This hollow gear turns a welding robot's tool flange, with the torch cable in an insulating sleeve of 39.9 mm outside diameter through its middle; 300 are needed a year. Measured rearward from the rear face of a crossed roller bearing's inner ring (60 mm bore, 13 mm wide), a 16-tooth module 1 pinion, 42 mm off the axis, covers 0.5 to 12 mm, a loose anti-backlash wheel of 46 mm bore turns at 7.5 to 11.5 mm, and a 45 mm lip seal runs at 14 to 19 mm. Three springs, 4 mm across and 11 mm long, lie half in each wheel at 27 mm radius, the tool flange is drawn up from the front by six M4 screws on a 51 mm circle, and the peak torque is 15 N m.

The centre distance gives 2 × 42 − 16 = 68 teeth. At the peak the teeth carry 15 / 0.034 = 441 N. The pinion covers 7 mm of their 7.5 mm face, which makes 63 N per mm. The gear is 42CrMo4, turned, hobbed and hardened.

Its front face bears on the bearing's inner ring, and a 3 mm pilot centres it there. The six M4 threads pull the tool flange toward the gear and clamp the ring between them, so no nut is needed around the bore.

Behind the teeth, a ground 45.96 mm hub guides the loose wheel, and a circlip groove holds it. Three pockets, each 2.1 mm deep, take half of each spring. They lie between the screw threads.

The hub continues at 45 mm as the track for the seal. With a 40 mm bore its wall is 2.5 mm, and only 1.25 mm under the circlip groove. That is the thinnest place, but the drive torque does not pass through it.

The model, in CadQuery:

```python
"""J6 gear. Z runs forward along its axis, toward the tool flange; the rear face of the bearing's inner ring lies at z = 76."""

import math
import cadquery as cq

FIT = 0.04  # comes off a spigot or shaft that is pushed in by hand
LEAD = 0.5  # lead-in chamfer
BACKLASH = 0.04  # comes off each gear's teeth
CROSSED_BORE, CROSSED_WIDTH = 60, 13
GEAR_SEAL_BORE = 45
WIND = 0.3  # by which the mesh squeezes the springs beyond their pockets' length
NOSE_BACK = -54
J6_BEARING_X = -89
J6_GEAR_TEETH = 68
J6_GEAR_W = 7.5
SCISSOR_WIDTH, SCISSOR_BORE = 4, 46
CIRCLIP_SHAFT, CIRCLIP_GROOVE, CIRCLIP_SLOT = 45, 42.5, 1.85  # DIN 471
SPRING_OUTER, SPRING_FITTED = 4, 11
SPRING_ANGLES, SPRING_RADIUS, POCKET_CORNER = (0, 120, 240), 27, 1.25
HAND_BORE = 40
J6_GEAR_PCD = 51


def polar(r, angle):
    return r * math.cos(math.radians(angle)), r * math.sin(math.radians(angle))


def flank(module, teeth):
    """Points (radius, angle from the tooth's middle) up one involute flank of 20 degrees."""
    pitch_r, pressure = module * teeth / 2, math.radians(20)
    base_r, involute = pitch_r * math.cos(pressure), lambda a: math.tan(a) - a
    half = (math.pi * module / 2 - BACKLASH) / (2 * pitch_r) + involute(pressure)
    low, high = max(base_r, pitch_r - 1.25 * module), pitch_r + module
    return [(r, math.degrees(half - involute(math.acos(base_r / r)))) for r in (low, (low + high) / 2, high)]


def hobbed(module, teeth, z0, z1):
    """The gaps between a spur gear's teeth, a tooth on +x."""
    low, middle, high = flank(module, teeth)
    gaps = cq.Workplane("XY", origin=(0, 0, z0)).circle(module * (teeth / 2 + 2))
    for k in range(teeth):
        at = lambda point, side: polar(point[0], 360 * k / teeth + side * point[1])
        gaps = gaps.lineTo(*at(low, -1)) if k else gaps.moveTo(*at(low, -1))
        gaps = (
            gaps.threePointArc(at(middle, -1), at(high, -1))
            .lineTo(*at(high, 1))
            .threePointArc(at(middle, 1), at(low, 1))
        )
    return gaps.close().extrude(z1 - z0)


J6_GEAR_FRONT = -J6_BEARING_X - CROSSED_WIDTH
J6_GEAR_BACK = J6_GEAR_FRONT - J6_GEAR_W

start = -NOSE_BACK
pilot = J6_GEAR_FRONT + 3
seat = J6_GEAR_BACK - SCISSOR_WIDTH
bore_r = HAND_BORE / 2
seal_r = GEAR_SEAL_BORE / 2
seat_r = (SCISSOR_BORE - FIT) / 2
tip_r = (J6_GEAR_TEETH + 2) / 2
pilot_r = (CROSSED_BORE - FIT) / 2

# The turned body, with a lead-in on its outside corners
gear = (
    cq.Workplane("XZ")
    .polyline([
        (bore_r + LEAD, start),
        (seal_r - LEAD, start),
        (seal_r, start + LEAD),
        (seal_r, seat),
        (seat_r, seat),
        (seat_r, J6_GEAR_BACK),
        (tip_r - LEAD, J6_GEAR_BACK),
        (tip_r, J6_GEAR_BACK + LEAD),
        (tip_r, J6_GEAR_FRONT - LEAD),
        (tip_r - LEAD, J6_GEAR_FRONT),
        (pilot_r, J6_GEAR_FRONT),
        (pilot_r, pilot - LEAD),
        (pilot_r - LEAD, pilot),
        (bore_r + LEAD, pilot),
        (bore_r, pilot - LEAD),
        (bore_r, start + LEAD),
    ])
    .close()
    .revolve(360, (0, 0), (0, 1))
)

# Half a pocket for each spring, which bears on one end of it; the round corners centre the spring
pocket = (
    cq.Workplane("XY")
    .box(SPRING_OUTER + 2 * POCKET_CORNER, SPRING_FITTED + WIND, SPRING_OUTER / 2 + 0.1, centered=(True, True, False))
    .edges("|Z")
    .fillet(POCKET_CORNER)
    .translate((SPRING_RADIUS, WIND / 2, J6_GEAR_BACK))
)
for angle in SPRING_ANGLES:
    gear = gear.cut(pocket.rotate((0, 0, 0), (0, 0, 1), angle))

# The groove of the circlip behind the loose half
gear = gear.cut(
    cq.Workplane("XY", origin=(0, 0, seat - CIRCLIP_SLOT))
    .circle(CIRCLIP_SHAFT / 2)
    .circle(CIRCLIP_GROOVE / 2)
    .extrude(CIRCLIP_SLOT)
)

# M4 threads, right through the wheel
gear = gear.cut(
    cq.Workplane("XY", origin=(0, 0, pilot))
    .polarArray(J6_GEAR_PCD / 2, 30, 360, 6)
    .circle(4 / 2)
    .extrude(-(J6_GEAR_W + 4.5))
)

gear = gear.cut(hobbed(1, J6_GEAR_TEETH, J6_GEAR_BACK, J6_GEAR_FRONT))

result = gear
```
